Each corner of a flatbed's deck needs a holder for an upright post. The front pair always carries an arch of sensors; the rear pair stays empty, but bolts the end rail to the deck.

Heights are measured down from the deck's top, distances outward from its end face:
- Post: 50.8 mm square tube, reaching 107 down. Cables leave through its open foot.
- Two M10 cap screws per post, at 29 and 87 down, run inward through post and holder into tapped steel behind the deck's end. Their heads are 16 mm across and must bear on the post itself.
- At the rear, one M10 cap screw at 29 down holds the holder alone.
- A mild steel rail crosses the outer face, 60 out, down to 14.
- Load: 218 N m per post, fore and aft.
- The post must drop in by hand, although its arch is a welded frame.
- 600 a year, outdoors.

What is wanted is a short, open-ended sleeve, so I saw it from square steel tube: 60 x 60 x 3 mm, 112 mm long, in S235 that welds to the end rail. Its bore is 54 mm. The post has 3.2 mm of play, enough for the spread of a welded arch, and the cables pass out below.

Play alone would let the post rattle. The two walls therefore have different holes. The outer wall has 17 mm holes, through which the 16 mm heads pass to bear on the post. The inner wall has 11 mm holes for the shanks. Tightening pulls the post flat against the inner wall and doesn't squeeze the sleeve.

The same 17 mm hole lets the rear screw's head in, to bear on the inner wall, so one piece serves all four corners.

The holes are 58 mm apart, so 218 N m become 3.8 kN at each screw. The upper 17 mm hole ends 6.5 mm below the rail.

The model, in build123d:

```python
"""Socket. Leaves a post 3 mm of room. The bolts' heads pass through its outer wall, and draw the post against the inner.

z = 0 is its lower end, 112 below the deck's top, and z runs up; y runs outward from its middle, 30 out from the deck's end face.
DECK_Z, SOCKET_Z and SOCKET_BOLT_Z are heights above the ground."""

from build123d import *

CLEAR = {3: 3.4, 4: 4.5, 5: 5.5, 6: 6.6, 8: 9, 10: 11}  # clearance holes
DECK_Z = 597
SOCKET = 60
SOCKET_WALL = 3
SOCKET_Z = 485
SOCKET_BOLT_Z = (568, 510)
HEAD_HOLE = 17


def rods(d, z, spots=((0, 0),), plane=Plane.XY, mode=Mode.ADD):
    with Locations(*(plane.location * Pos(a, b, sum(z) / 2) for a, b in spots)):
        Cylinder(d / 2, abs(z[1] - z[0]), mode=mode)


def holes(d, spots=((0, 0),), z=(-2000, 2000), plane=Plane.XY):
    rods(d, z, spots, plane, Mode.SUBTRACT)


def prism(face, plane, z, mode=Mode.ADD):
    """Extrudes a flat outline on a plane, between two distances from it."""
    extrude(plane.offset(z[0]) * face, z[1] - z[0], dir=plane.z_dir, mode=mode)


def tube(w, h, wall, radius):
    with BuildSketch() as shape:
        RectangleRounded(w, h, radius)
        RectangleRounded(w - 2 * wall, h - 2 * wall, radius - wall, mode=Mode.SUBTRACT)
    return shape.sketch.faces()[0]


FLAT = Plane.XY
END = Plane(origin=(0, 0, 0), x_dir=(-1, 0, 0), z_dir=(0, 1, 0))  # (to the right, z) as seen from outside the front end

bolts = [(0, z - SOCKET_Z) for z in SOCKET_BOLT_Z]
with BuildPart() as p:
    prism(tube(SOCKET, SOCKET, SOCKET_WALL, 6), FLAT, (0, DECK_Z - SOCKET_Z))
    holes(CLEAR[10], bolts, (-SOCKET, 0), END)
    holes(HEAD_HOLE, bolts, (0, SOCKET), END)

result = p.part
```
